Two of these arms, 600 a year, carry the sliding handle of a crane-hung lifter, with 100 N of hand load on each at up to 1,305 mm ahead of the beam's axis. Ahead of that same axis, a rear block holds the arm from 16 to 63 mm with an upright M6 bolt at 25 mm, and a front block from 795 to 834 mm with M6 bolts at 805 and 823 mm; M5 screws from below hold a stop block at 318 mm and tube clips at 370, 515 and 660 mm. A plastic slider with a 25.3 mm bore runs between the stop and the rear block, and a 12 mm ball in its side locks it at 97, 145, 193, 241 and 289 mm; left and right arms should be interchangeable, and rain and grit reach them.

The slider wants a smooth round bar, so the arm is precision steel tube of 25 mm, sawn to 818 mm and drilled in a jig.

The wall is 5 mm, mainly for the M5 threads: it gives them six turns, where a 3 mm wall would give fewer than four. It also carries the handle. The worst place is the lock hole nearest the rear block: 100 N × 1,208 mm × 12.5 / 15,700 mm⁴ = 96 N/mm².

The lock holes are 10.5 mm, so the 12 mm ball seats on their edge and can't fall through. They run sideways, near the neutral axis, where they cost little strength, and through both walls, so one piece serves left and right. The M6 holes pass right through as well; the M5 threads are in the lower wall only.

The part in build123d (millimetres):

```python
"""Handle arm. The origin is on its axis at the front end, 834 mm ahead of the beam's axis; y runs to the back, z up.

The y values in the constants are measured from the beam's axis, and are negative ahead of it.
"""

from build123d import *

CLEAR = {3: 3.2, 4: 4.5, 5: 5.5, 6: 6.6, 8: 9, 12: 13}
RIGHT = (1, 0, 0)
BACK = (0, 1, 0)
UP = (0, 0, 1)
DOWN = (0, 0, -1)
TIE_FRONT = -12
HANDLE_D = 25
STAY_WALL = 5
REAR_BLOCK, MID_BLOCK, FRONT_BLOCK = (-63, TIE_FRONT), (-336, -300), (-838, -795)  # from y to y
STAY_ENDS = (FRONT_BLOCK[0] + 4, REAR_BLOCK[1] - 4)
REAR_SCREW, MID_SCREW, FRONT_SCREWS = -25, sum(MID_BLOCK) / 2, (-823, -805)
SLIDER = (MID_BLOCK[1], -255)
HANDLE_TRAVEL, LOCK_PITCH = REAR_BLOCK[0] - SLIDER[1], 48
LOCK_Y = -289
LOCK_HOLE = 10.5
TUBE_CLIP_YS = (-660, -515, -370)


def at(point, way=UP, across=None):
    """A place whose z axis points along way, and whose x axis along across."""
    return Location(Plane(origin=point, z_dir=way, x_dir=across or (BACK if way[0] else RIGHT)))


def boss(d, start, way, length, mode=Mode.ADD):
    with Locations(at(start, way)):
        Cylinder(d / 2, length, align=(Align.CENTER, Align.CENTER, Align.MIN), mode=mode)


def drill(d, start, way, depth):
    boss(d, start, way, depth, Mode.SUBTRACT)


front, back = STAY_ENDS
with BuildPart() as p:
    boss(HANDLE_D, (0, 0, 0), BACK, back - front)
    drill(HANDLE_D - 2 * STAY_WALL, (0, 0, 0), BACK, back - front)
    for y in (REAR_SCREW, *FRONT_SCREWS):
        drill(CLEAR[6], (0, y - front, -HANDLE_D), UP, 2 * HANDLE_D)
    for y in (*TUBE_CLIP_YS, MID_SCREW):
        drill(5, (0, y - front, 0), DOWN, HANDLE_D)
    for step in range(0, HANDLE_TRAVEL + 1, LOCK_PITCH):
        drill(LOCK_HOLE, (-HANDLE_D, LOCK_Y + step - front, 0), RIGHT, 2 * HANDLE_D)

result = p.part
```
